A robotic mower's front hood has a raised, flat pad for a bright emblem plate, one on each of 2,000 mowers a year. Seen from above, the pad is a rounded shield, 81 mm at its widest near the front, narrower toward the rear and 68 mm long, with a slightly rounded edge. The plate lies on this pad in full sun and rain, is hosed and wiped with the rest of the hood, and should leave no edge that a cloth or a twig can catch; it carries no load.

With no load to carry, the badge is all surface. I mould it in ABS, which takes chrome plating well, and plate it with 20 µm for a bright finish that survives wiping. Polished metal sheet would need its edges rounded piece by piece.

The outline follows the pad 1.5 mm inside its edge, about 78 by 65 mm. That keeps the whole underside on the flat, clear of the pad's rounded rim, and leaves an even border that hides small errors of placing.

It is only 1.5 mm thick. The upper edge is rounded by 0.9 mm, so cloths and twigs slide over it, and plating builds up less there than on a sharp corner. The sides taper by 0.2 mm to leave the mould. The back is plain and flat, the full area being free for adhesive.

CAD program (CadQuery, mm):

```python
"""Badge."""

import math
import cadquery as cq

BADGE_PLAN = [(0, -35, 150), (43, -30, 11), (30, 29, 14), (0, 35, 70)]
BADGE_T = 1.5


def rounded(corners, inset=0.0):
    """The wire inside convex corners (x, y, radius) that run anticlockwise, moved in by inset."""
    ends = []
    for k, (x, y, radius) in enumerate(corners):
        here = cq.Vector(x, y)
        come = (here - cq.Vector(*corners[k - 1][:2])).normalized()
        go = (cq.Vector(*corners[(k + 1) % len(corners)][:2]) - here).normalized()
        turn = math.atan2(come.cross(go).z, come.dot(go))
        inward = cq.Vector(-come.y - go.y, come.x + go.x)
        here = here + inward * (inset / (1 + come.dot(go)))
        r = radius - inset
        reach = r * math.tan(turn / 2)
        middle = here + inward.normalized() * (r * (1 / math.cos(turn / 2) - 1))
        ends.append((here - come * reach, middle, here + go * reach))
    edges = []
    for k, (start, middle, end) in enumerate(ends):
        edges.append(cq.Edge.makeThreePointArc(start, middle, end))
        edges.append(cq.Edge.makeLine(end, ends[(k + 1) % len(ends)][0]))
    return cq.Wire.assembleEdges(edges)


def whole(plan):
    return [*plan, *((-x, y, r) for x, y, r in reversed(plan) if x)]


def outline(plan, inset=0.0):
    return rounded(whole(plan), inset)


bottom = outline(BADGE_PLAN, 1.5)
top = outline(BADGE_PLAN, 1.7).moved(cq.Location((0, 0, BADGE_T)))

badge = (
    cq.Workplane(obj=cq.Solid.makeLoft([bottom, top], True))
    .faces(">Z")
    .edges()
    .fillet(0.9)
)

result = badge
```
